- Joins an electronics box to the rear of a servo motor, round the resolver and the shaft's end.
- Positions: z behind the motor's mounting face, on the shaft axis, y up.
- Motor side, z 167: 88 mm square with 9 mm chamfers, bore 80, 5.3 deep, O-ring 77 x 1.5.
- Box side, z 183: a flat floor 5 thick with a 58 mm bore. The box's own O-ring presses on this part between 77 and 81 mm across.
- Four M4 screws on a 68 mm circle at 45° pass from box to motor.
- Inside: resolver clamp washers reach 52 mm across; the shaft ends at z 183.9.
- Motor leads pass in a slot 20 x 9, centred 32.5 above the axis.
- The box weighs about 1.5 kg and hangs freely. IP65.
- 300 a year.

A separate ring leaves the resolver open while its phase is set, and then closes over it. It is sawn from 6061-T6 square bar, turned from both ends, milled and drilled.

The body is 16 mm long and follows the motor's outline. A 79.95 mm spigot enters the motor by 5 mm, 0.3 mm short of the recess floor, so the outer faces meet first. Its 77.7 mm groove squeezes the cord by 0.35 mm. On the box side a 57.95 mm spigot only 2.5 mm long centres the box and stays within the floor's thickness.

The bore is 54 mm, 1 mm clear of the clamp washers all round. A notch 20 mm wide opens it upward to 37 mm above the axis for the leads. At the notch's corners that leaves about 1.2 mm of wall under the O-ring groove, the thinnest place in the part. The screws run through 4.5 mm holes, so the box's weight is carried in plain clamping.

The model, in CadQuery:

```python
"""Adapter."""

import cadquery as cq

CLEARANCE = {2: 2.4, 3: 3.4, 4: 4.5}
LEAD_IN = 0.5
SEAM = 0.4  # edge break where two housings meet
BODY, BODY_CHAMFER = 88, 9
ADAPTER_AT = 167
BOX_AT = 183
COVER_AT = 203
BORE_D, SPIGOT_PLAY, SPIGOT_L, SPIGOT_ROOM = 80, 0.05, 5, 0.3
SPIGOT_D = BORE_D - SPIGOT_PLAY
O_GROOVE_D = 77.7
O_GROOVE_W = 2
O_GROOVE_FROM = 1.5
ADAPTER_BORE_D = 54
RECESS_AT = ADAPTER_AT - SPIGOT_L - SPIGOT_ROOM
LEAD_Y, LEAD_SLOT_W, LEAD_SLOT_H, LEAD_SLOT_R = 32.5, 20, 9, 3.5  # the slot also lets the connector on the motor leads through
BOX_BORE_D = 58
BOX_SPIGOT_L = 2.5
BOX_SCREW_CIRCLE = 68


def half_section(points):
    """Closed profile to revolve about Z, from (diameter, z) points."""
    return cq.Workplane("XZ").polyline([(d / 2, z) for d, z in points]).close()


def spigot(shoulder, way):
    """(diameter, z) points of a spigot with its O-ring groove, from the shoulder to the tip."""
    return [(d, shoulder + way * z) for d, z in (
        (SPIGOT_D, 0), (SPIGOT_D, O_GROOVE_FROM), (O_GROOVE_D, O_GROOVE_FROM), (O_GROOVE_D, O_GROOVE_FROM + O_GROOVE_W),
        (SPIGOT_D, O_GROOVE_FROM + O_GROOVE_W), (SPIGOT_D, SPIGOT_L - LEAD_IN), (SPIGOT_D - 2 * LEAD_IN, SPIGOT_L))]


def lead_opening(bore, at, height):
    """A bore with the notch for the motor leads."""
    plane = cq.Workplane("XY", origin=(0, 0, at))
    notch = (
        plane.box(LEAD_SLOT_W, LEAD_Y + LEAD_SLOT_H / 2, height, centered=(True, False, False))
        .edges("|Z").fillet(LEAD_SLOT_R)
    )
    return plane.circle(bore / 2).extrude(height).union(notch)


TAIL_D = BOX_BORE_D - SPIGOT_PLAY
ADAPTER_TAIL = [(TAIL_D, BOX_AT), (TAIL_D, BOX_AT + BOX_SPIGOT_L - LEAD_IN), (TAIL_D - 2 * LEAD_IN, BOX_AT + BOX_SPIGOT_L)]

body = (
    cq.Workplane("XY", origin=(0, 0, ADAPTER_AT))
    .box(BODY, BODY, BOX_AT - ADAPTER_AT, centered=(True, True, False))
    .edges("|Z").chamfer(BODY_CHAMFER)
    .faces("<Z").edges().chamfer(SEAM)
)
spigots = half_section(
    [(0, ADAPTER_AT - SPIGOT_L), *spigot(ADAPTER_AT, -1)[::-1], *ADAPTER_TAIL, (0, BOX_AT + BOX_SPIGOT_L)]
).revolve(360, (0, 0, 0), (0, 1, 0))

adapter = (
    body.union(spigots)
    .cut(lead_opening(ADAPTER_BORE_D, RECESS_AT, COVER_AT - RECESS_AT))
    .faces(">Z").workplane(origin=(0, 0, 0))
    .polarArray(BOX_SCREW_CIRCLE / 2, 45, 360, 4)
    .hole(CLEARANCE[4])
)

result = adapter
```
